Closes the rear of a hosed-down servo motor over its encoder and carries the encoder's receptacle. Heights are from the shaft axis, depths rearward from the joint with the rear bracket.

- Bracket: bore 88, 6.5 deep; four M4 threads on a 106 circle, the first at 33° above the horizontal on the right, seen from the shaft's end. On top it has a hood 37 wide and 64 high, and the receptacle's seat must be flush with it.
- Receptacle: centre 19 deep, pointing up; flange 38.1 square, M3 screws on a 29.4 square. Its back is 27 across and reaches 12 below the flange with its solder cups.
- Encoder: up to 77.2 across near the joint; board 69.6 across; wire loops reach 35.4 deep, within 10.5 to either side of the middle; their plug, 24 wide, reaches 25.1 deep; the lamp's plug reaches 25.1 deep too, its wires 29.6 but no higher than 1.5.
- The cable screen's M3 ring terminal must be earthed inside.
- Well 110 wide around the motor; at most 63 deep.
- IP67; 5,000 needed yearly.

The cover is a closed cup with fins and a pedestal, so I die-cast it in A380. Its pull runs along the shaft. The wiring room under the receptacle lies across that pull and needs one slide.

The cup's room is 80 mm across at the mouth, which clears the encoder, and 36.8 mm deep, which leaves 1.4 mm behind the wire loops. The side walls are 3.3 to 3.6 mm and the end wall 3.2 mm, even enough to fill well. The whole cover ends 40 mm behind the joint. Its fins lie along the pull and stop 49.5 mm from the axis.

A turned spigot of 87.92 mm centres the cover and carries an O-ring. The pedestal's four M3 threads are blind, so water cannot follow the screws in, and they run down bosses in the corners of the wiring room. A further boss on the end wall takes the screen's terminal; it stands 18 mm to the side, 3.7 mm clear of the wire loops.

The model, in build123d:

```python
"""Encoder cover.

The shaft's axis is z, which runs toward the shaft's tip, and y is up; the joint with the rear bracket lies at z = -172.
"""

import math
from build123d import *

COVER_Z = -172
COVER_FLANGE_Z = -178
FIN_END_Z = -210.5
REAR_END_Z = -212
STOCK = 0.5  # on faces that are machined
DRAFT = 1.5
DEEP_DRAFT = 1
CORE_DRAFT = 3
CAST_R = 2
THREADS = {3: (2.5, 0.5, 3.4), 4: (3.3, 0.7, 4.5), 5: (4.2, 0.8, 5.5), 8: (6.8, 1.25, 9)}
DRILL_ANGLE = 118
SPIGOT_L = 5.5
BRACKET_PLAY = 0.02  # H7/js6, the default for a closer spigot; the cover's takes COVER_PLAY
COVER_PLAY = 0.08  # H8/f7
REAR_REGISTER_D = 88  # the rear bracket's bore, which takes the cover's spigot
LEAD_IN = 0.5
O_GROOVE_W = 2
O_GROOVE_DEPTH = 1.2
O_GROOVE_AT = 1.5  # from the spigot's shoulder
FLANGE = 100
TIE_PCD = 106
TIE_ANGLE = 57
BOX_TAP_SPARE = 1.6
REAR_BODY_D = 96
BLOCK_FROM, BLOCK_TO = -21.5, 34  # each flat, measured along its side
HOOD_W = 37
HOOD_Y = 64
WALL = 3.2
CUP_D = 86
CUP_ID = 79
CUP_EDGE_R = 1.5
COVER_FIN_HALF = 49.5
COVER_FIN_T = 2.8
COVER_FIN_PITCH = 8.6
COVER_FIN_COUNT = 5
COVER_RIB_D = 92
COVER_RIB_ANGLES = (32, 42, 52)
PEDESTAL_BLEND_R = 7
SCREEN_AT, SCREEN_BOSS_D, SCREEN_BOSS_H, SCREEN_TAP_L = (-18, 8), 7.5, 7, 6.5  # earth point of the encoder cable's screen
WELL_W = 31.5
WELL_BOSS_R = 3.8
PEDESTAL_TAP_L = 8
SIGNAL_Z = -191
SIGNAL_HOLES = 29.4
SCREEN_Z = REAR_END_Z + WALL + SCREEN_BOSS_H


def polar(radius, angle):
    return radius * math.cos(math.radians(angle)), radius * math.sin(math.radians(angle))


def circle_of(pcd, count, start):
    return [polar(pcd / 2, start + 360 * k / count) for k in range(count)]


def square_of(span, x=0, y=0):
    return [(x + i * span / 2, y + j * span / 2) for i, j in ((-1, -1), (1, -1), (1, 1), (-1, 1))]


def lean(height, angle):
    return abs(height) * math.tan(math.radians(angle))


COVER_HOLES = circle_of(TIE_PCD, 4, 90 - TIE_ANGLE)


def turned(profile):
    """The solid of revolution about z of a closed (radius, z) outline."""
    with BuildPart() as solid:
        with BuildSketch(Plane.XZ):
            with BuildLine():
                Polyline(*profile, close=True)
            make_face()
        revolve(axis=Axis.Z)
    return solid.part


def drafted(outline, start, end, angle, end_r=0):
    """A prism from z = start to z = end that narrows by the draft angle; end_r rounds its far end."""
    with BuildPart() as prism:
        pull = (0, 0, math.copysign(1, end - start))
        extrude(Pos(0, 0, start) * outline, amount=abs(end - start), dir=pull)
        draft([face for face in prism.faces() if abs(face.normal_at().Z) < 0.5], Plane((0, 0, start), z_dir=pull), angle)
        if end_r:
            fillet(prism.faces().sort_by(Axis((0, 0, 0), pull))[-1].edges(), end_r)
    return prism.part


def drill_depth(size, tap_length, spare=3):
    return tap_length + spare * THREADS[size][1]


def tapped_hole(size, length, spare=3):
    """A blind tapped hole from z = 0 downward, with its drill's point."""
    core, depth = THREADS[size][0] / 2, drill_depth(size, length, spare)
    return turned([(0, 0), (size / 2, 0), (size / 2, -length), (core, -length), (core, -depth), (0, -depth - lean(core, 90 - DRILL_ANGLE / 2))])


def spigot_profile(register_d, shoulder_z, way, play=BRACKET_PLAY):
    """A spigot's outside from its tip to its shoulder, with lead-in and O-ring groove; way is +1 if it points to +z."""
    r, floor = (register_d - play) / 2, register_d / 2 - O_GROOVE_DEPTH
    steps = [(r - LEAD_IN, SPIGOT_L), (r, SPIGOT_L - LEAD_IN), (r, O_GROOVE_AT + O_GROOVE_W), (floor, O_GROOVE_AT + O_GROOVE_W), (floor, O_GROOVE_AT), (r, O_GROOVE_AT), (r, 0)]
    return [(radius, shoulder_z + way * z) for radius, z in steps]


def spigot_cut(register_d, shoulder_z, way, play=BRACKET_PLAY):
    """What the lathe takes off a spigot and off the face round it."""
    profile = spigot_profile(register_d, shoulder_z, way, play)
    beyond = shoulder_z + way * (SPIGOT_L + 2 * STOCK)
    return turned([(profile[0][0] - LEAD_IN * 2, beyond), *profile[1:], (FLANGE, shoulder_z), (FLANGE, beyond)])


def pinwheel_outline(hood):
    """The outline of the rear bracket's body and of the cover's flange."""
    with BuildSketch() as outline:
        Circle(REAR_BODY_D / 2)
        with PolarLocations(0, 4):
            with Locations((FLANGE / 4, (BLOCK_FROM + BLOCK_TO) / 2)):
                Rectangle(FLANGE / 2, BLOCK_TO - BLOCK_FROM)
        if hood:
            Rectangle(HOOD_W, hood, align=(Align.CENTER, Align.MIN))
        fillet(outline.vertices(), CAST_R - STOCK)
    return outline.sketch


def well_outline(hole_span, boss_r=WELL_BOSS_R):
    """The wiring room under a receptacle, with a boss in each corner."""
    with BuildSketch() as outline:
        Rectangle(WELL_W, WELL_W)
        for x, y in square_of(hole_span):
            with Locations((x + math.copysign(boss_r, x), y + math.copysign(boss_r, y))):
                RectangleRounded(4 * boss_r, 4 * boss_r, boss_r - 1, mode=Mode.SUBTRACT)
        fillet([v for v in outline.vertices() if max(abs(v.X), abs(v.Y)) > WELL_W / 2 - 0.01], CAST_R - STOCK)
    return outline.sketch


PEDESTAL_HOLES = square_of(SIGNAL_HOLES, 0, SIGNAL_Z)


def upright(x, y, z):
    """A place whose z axis points up, along the motor's y."""
    return Location((x, y, z), (-90, 0, 0))


def cover_fins():
    """The cup's outline: five long fins on each side but the top, where the pedestal stands, and three short ribs on each diagonal."""
    with BuildSketch() as outline:
        Circle(CUP_D / 2)
        with GridLocations(0, COVER_FIN_PITCH, 1, COVER_FIN_COUNT):
            Rectangle(2 * COVER_FIN_HALF, COVER_FIN_T)
        with GridLocations(COVER_FIN_PITCH, 0, COVER_FIN_COUNT, 1):
            Rectangle(COVER_FIN_T, COVER_FIN_HALF, align=(Align.CENTER, Align.MAX))
        for angle in COVER_RIB_ANGLES:
            Rectangle(COVER_RIB_D, COVER_FIN_T, rotation=angle)
            Rectangle(COVER_RIB_D, COVER_FIN_T, rotation=-angle)
        fillet(outline.vertices(), 0.4 * COVER_FIN_T)
    return outline.sketch


def cover_room():
    """The inside of the cup"""
    floor_z, mouth_z = REAR_END_Z + WALL, COVER_Z + SPIGOT_L
    with BuildPart() as room:
        add(turned([(0, mouth_z), (CUP_ID / 2 + STOCK, mouth_z), (CUP_ID / 2 + STOCK - lean(mouth_z - floor_z, DRAFT), floor_z), (0, floor_z)]))
        fillet(room.edges().group_by(Axis.Z)[0], CAST_R)
    return room.part


def cover_well():
    """The wiring room in the pedestal, which a slide forms"""
    with BuildPart() as well:
        with Locations(upright(0, 0, SIGNAL_Z)):
            add(drafted(well_outline(SIGNAL_HOLES), HOOD_Y + 2 * STOCK, CUP_ID / 2 - WELL_BOSS_R - CAST_R, DRAFT))
    return well.part


def encoder_cover_casting():
    face_z, spigot_z, spigot_r = COVER_Z + STOCK, COVER_Z + SPIGOT_L, REAR_REGISTER_D / 2 + STOCK
    with BuildPart() as casting:
        add(drafted(pinwheel_outline(None), face_z, COVER_FLANGE_Z, DRAFT))
        add(drafted(cover_fins(), COVER_FLANGE_Z, FIN_END_Z, DEEP_DRAFT))
        end_r = CUP_D / 2 - lean(FIN_END_Z - COVER_FLANGE_Z, DEEP_DRAFT) - STOCK
        add(turned([(0, FIN_END_Z), (end_r, FIN_END_Z), (end_r - CUP_EDGE_R, REAR_END_Z), (0, REAR_END_Z)]))
        with BuildSketch(mode=Mode.PRIVATE) as pedestal:
            Circle(CUP_D / 2 - STOCK / 2)
            Rectangle(HOOD_W + 2 * STOCK, HOOD_Y + 2 * STOCK, align=(Align.CENTER, Align.MIN))
            fillet([v for v in pedestal.vertices() if 0 < v.Y < HOOD_Y], PEDESTAL_BLEND_R)
            fillet([v for v in pedestal.vertices() if v.Y > HOOD_Y], CAST_R - STOCK)
        add(drafted(pedestal.sketch, face_z, FIN_END_Z, DEEP_DRAFT))
        add(turned([(0, face_z), (spigot_r + lean(SPIGOT_L, CORE_DRAFT), face_z), (spigot_r, spigot_z), (0, spigot_z)]))
        add(cover_room(), mode=Mode.SUBTRACT)
        add(cover_well(), mode=Mode.SUBTRACT)
        with Locations(SCREEN_AT):
            add(turned([(0, REAR_END_Z + WALL), (SCREEN_BOSS_D / 2, REAR_END_Z + WALL), (SCREEN_BOSS_D / 2 - lean(SCREEN_BOSS_H, CORE_DRAFT), SCREEN_Z), (0, SCREEN_Z)]))
    return casting.part


with BuildPart() as cover:
    add(encoder_cover_casting())
    add(spigot_cut(REAR_REGISTER_D, COVER_Z, 1, COVER_PLAY), mode=Mode.SUBTRACT)
    split(bisect_by=Plane(upright(0, HOOD_Y, 0)), keep=Keep.BOTTOM)
    with BuildSketch(Plane.XY.offset(COVER_Z)):
        with Locations(*COVER_HOLES):
            Circle(THREADS[4][2] / 2)
    extrude(amount=COVER_FLANGE_Z - COVER_Z, mode=Mode.SUBTRACT)
    with Locations(*[upright(x, HOOD_Y, z) for x, z in PEDESTAL_HOLES]):
        add(tapped_hole(3, PEDESTAL_TAP_L), mode=Mode.SUBTRACT)
    with Locations((*SCREEN_AT, SCREEN_Z)):
        add(tapped_hole(3, SCREEN_TAP_L, BOX_TAP_SPARE), mode=Mode.SUBTRACT)

result = cover.part
```
